When a vacuum dock empties its robot, dusty air blows from a pipe into a bag. Any leak at that joint puts dust into the fan's filter. This seal closes it.

Measure from the bag's collar plate. On the plate is a round spigot, 30 mm across and 1.4 mm high, with a 27 mm opening. The chamber's flat wall faces it at 2.1 mm. The pipe, 30 mm outside and 26 inside, ends flush in that wall, on the same axis. The plate is 60 mm wide.

The seal travels with the bag. It slides down along the wall when a bag is put in, and the lid pushes the plate home. The pressure across it is at most 20 kPa. We need 60,000 a year with the docks; spare bags come on top.

A flat ring is enough here, so it is cut from foam sheet on a steel-rule die. That is cheap enough for a part that leaves with the bag.

It is 3 mm thick in a gap of 2.1, so it is squeezed by 0.9 mm, about 30 %. That leaves room for a plate that stands slightly askew. Soft foam also keeps the friction low while the bag slides down the wall.

The hole is 29.4 mm and is stretched over the 30 mm spigot, which centres the ring and holds it without glue. The spigot is lower than the gap, so it never touches the wall.

Outside it measures 42 mm. This gives a face 6 mm wide, which lies on the wall all round the pipe's end and still covers the joint if the bag sits a millimetre or two too high.

CAD program (FreeCAD, mm):

```python
"""Collar seal."""

import FreeCAD as App
import Part
from FreeCAD import Vector


def disc(diameter, start, thickness):
    return Part.makeCylinder(diameter / 2, thickness, Vector(0, 0, start))


start = 0
thickness = 3

result = disc(42, start, thickness).cut(disc(29.4, start, thickness))
Part.show(result)
```
